This is the front wall of the lower half of a small wooden table case, whose lid parts from it on a slope. Sizes are in mm, from the wall's outer face and lower edge.

- Case 180 wide; upright corners rounded to 4, to match the lid above.
- Two side walls, 9 thick and flush with the case's sides, end 4.5 behind the outer face.
- The floor, 12 thick and level with the lower edge, ends 4.6 behind the outer face.
- The seam plane crosses the outer face 50.5 up and rises 30 degrees to the rear. The shut lid rests here.
- An inner deck comes to 9.3 behind the outer face.
- All joints are glued; the outside shows as cherry.
- Dry bedroom; 10,000 a year.

The wall has to cover the ends of its neighbours, so that only cherry shows from the front. I rout it from 9 mm cherry-veneered MDF, which stays flat and leaves 0.3 mm to the deck.

Each end gets a rebate 9 mm wide and 4.5 mm deep for a side wall. The lip left standing is 4.5 mm thick, so the 4 mm corner round stays within it. Where the round cuts through the veneer, stain matches it. A third rebate, 12 mm high along the foot, takes the floor with 0.1 mm for glue.

The top is bevelled at 30 degrees to lie on the seam plane. It would end in a sharp edge at the inner face, so I cut that edge 0.5 mm lower. The wall is 50.5 mm high outside and 55.2 mm inside.

The model, in OpenSCAD:

```openscad
// Base front.

$fn = 96;

SIZE = 180;
ROUND = 4;
WALL = 9;
LIP = 4.5;  // what a rebate leaves standing
SLOPE = 30;  // the lid parts from the base on this slope
SEAM_FRONT = 53.5;
SEAM_BREAK = 0.5;
FLOOR = 12;  // its weight steadies the case under the open lid
PAD = 3;  // a rubber pad under the case; SEAM_FRONT counts from its underside
HALF = SIZE / 2;
INNER = SIZE / 2 - WALL;
RISE = tan(SLOPE);
eps = 0.01;

// A block between two values on each axis.
module span(x, y, z) {
    translate([min(x), min(y), min(z)])
        cube([abs(x[1] - x[0]), abs(y[1] - y[0]), abs(z[1] - z[0])]);
}

// The front before its floor rebate: round edges, rebates for the sides, and the seam's bevel.
// y = 0 where the seam crosses the outer face, 50.5 above the lower edge; z = 0 on the outer face.
module end_wall(thick, low, high) {
    difference() {
        translate([0, high, 0])
            rotate([90, 0, 0])
                linear_extrude(high - low)
                    hull() {
                        translate([-HALF, -thick])
                            square([SIZE, thick - ROUND]);
                        for (side = [-1, 1])
                            translate([side * (HALF - ROUND), -ROUND])
                                circle(ROUND);
                    }

        for (side = [-1, 1])
            span([side * INNER, side * (HALF + eps)], [low - eps, high + eps], [-thick - eps, -LIP]);

        // bevel
        rotate([90, 0, 90])
            linear_extrude(SIZE + 2 * eps, center = true)
                polygon([
                    [-eps * RISE, eps],
                    [(thick + eps) * RISE, -thick - eps],
                    [(thick + eps) * RISE, eps]
                ]);
    }
}

module floor_rebate(foot, thick) {
    span([-HALF - eps, HALF + eps], [foot - eps, foot + FLOOR], [-thick - eps, -LIP]);
}

difference() {
    end_wall(WALL, PAD - SEAM_FRONT, WALL * RISE - SEAM_BREAK);
    floor_rebate(PAD - SEAM_FRONT, WALL);
}
```
